The robot's right-hand fuel tank is made of a front and a rear half. Yours is the rear half, 40 a year.

Measure from the tank's rear face, its floor and its upright middle plane. The tank is 380 mm wide and 506.5 mm high outside. The front half's open edge has the same outline and meets yours 154 mm ahead of the rear face.

These get welded on and need openings:
- M27 × 2 sockets, 38 mm across, on the rear face: the outlet 48 mm toward the robot's centre line and 86.5 mm up, the return on the middle plane and 356.5 mm up.
- One more such socket under the floor, on the middle plane, 50 mm ahead of the rear face.
- A cleaning ring on top, 100 mm inside and 140 mm outside, centred 76 mm ahead of the rear face.

Design for diesel 0.5 m deep with threefold shock. It must not leak.

An open box folded from one blank keeps the seams few: the rear face, with four walls bent forward from it by 154 mm. The box's only seams are the four short corners and the joint to the front half. At each of the four rear corners, where two bends meet, the blank is cut back so that it folds cleanly, which leaves a hole about 4 mm wide and 3 mm high. Diesel would leak through it, so it is filled with weld when the corner is welded, and the welded tank is checked with 0.1 bar of air and soapy water before it is painted. The sheet is S235, laser cut, which suits diesel and welds easily.

The large rear face sets the thickness. Half a metre of diesel presses with 4.1 kPa, or 12.4 kPa under threefold shock. Even if that acted over the whole face, 2.66 mm sheet held at its edges would see about 0.42 × 0.0124 × 380² / 2.66² = 106 MPa, against a yield of 235.

The socket openings are 27 mm, so a socket of 38 mm covers each with a rim to weld. The top opening is 100 mm, flush with the ring's bore, so a hand's tool meets no ledge. All openings are cut in the flat blank, before bending.

CAD program (FreeCAD, mm):

```python
"""Tank back right."""

import FreeCAD as App
import Part
from FreeCAD import Vector

COVER = 2.66
BRACKET = 4.76
PLATE = 6.35
HEAVY = 12.7
BEND_RADIUS = 3
SEAM = 0.2
FLOOR_Z = 200
HULL_FRONT = -686
CROSS = (101.6, 50.8)
CROSS_Z = FLOOR_Z + PLATE + CROSS[1]
BEARER_Z = CROSS_Z + CROSS[0]
TRAY_Z = BEARER_Z + BRACKET
TANK_X, TANK_Y, TANK_TOP = (HULL_FRONT + HEAVY, -524, -370), (6, 386), 870
TANK_MIDDLE = sum(TANK_Y) / 2
TANK_OUTLET = (148, 450)
TANK_RETURN = (TANK_MIDDLE, 720)
TANK_THREAD = (27, 2)
TANK_DRAIN_X = -420
CLEAN_OUT_X = -446
CLEAN_OUT = (140, 100)
UP = Vector(0, 0, 1)
AFT = Vector(1, 0, 0)
RIGHT = Vector(0, 1, 0)


def bent_wall(thickness, length, distance, depth):
    """A wall along x at y = -distance, with the bend that joins it to the floor."""
    back = thickness + BEND_RADIUS
    corner = thickness + SEAM / 2
    x, y = length / 2 - back, back - distance
    strip = Part.Face(Part.makePolygon([
        Vector(-x, y, 0),
        Vector(x, y, 0),
        Vector(x, y, -thickness),
        Vector(-x, y, -thickness),
        Vector(-x, y, 0),
    ]))
    bend = strip.revolve(Vector(0, y, -back), Vector(1, 0, 0), 90)
    wall = Part.makeBox(length - 2 * corner, thickness, depth - back,
                        Vector(corner - length / 2, -distance, -depth))
    return [bend, wall]


def tray(thickness, width, height, depth):
    """An open box with welded corners; its floor's outer face lies in the XY plane, its walls run back from it."""
    back = thickness + BEND_RADIUS
    floor = Part.makeBox(width - 2 * back, height - 2 * back, thickness,
                         Vector(back - width / 2, back - height / 2, -thickness))
    pieces = []
    for angle in (0, 90, 180, 270):
        length, across = (width, height) if angle % 180 == 0 else (height, width)
        for piece in bent_wall(thickness, length, across / 2, depth):
            pieces.append(piece.rotated(Vector(0, 0, 0), Vector(0, 0, 1), angle))
    return floor.multiFuse(pieces).removeSplitter()


def make_tank_back():
    """Of the left tank."""
    # y runs from the tank's middle, z from its floor
    high = TANK_TOP - TRAY_Z
    tank = tray(COVER, TANK_Y[1] - TANK_Y[0], high, TANK_X[2] - TANK_X[1])  # weld fills the holes at the rear corners, where two bends meet
    tank.Placement = App.Placement(Vector(TANK_X[2], 0, high / 2), App.Rotation(RIGHT, UP, AFT))

    holes = [Part.makeCylinder(TANK_THREAD[0] / 2, COVER, Vector(TANK_X[2] - COVER, TANK_MIDDLE - y, z - TRAY_Z), AFT)
             for y, z in (TANK_OUTLET, TANK_RETURN)]
    holes.append(Part.makeCylinder(TANK_THREAD[0] / 2, COVER, Vector(TANK_DRAIN_X, 0, 0)))
    holes.append(Part.makeCylinder(CLEAN_OUT[1] / 2, COVER, Vector(CLEAN_OUT_X, 0, high - COVER)))
    return tank.cut(holes)


shape = make_tank_back()

result = shape.mirror(Vector(0, 0, 0), Vector(0, 1, 0))
Part.show(result)
```
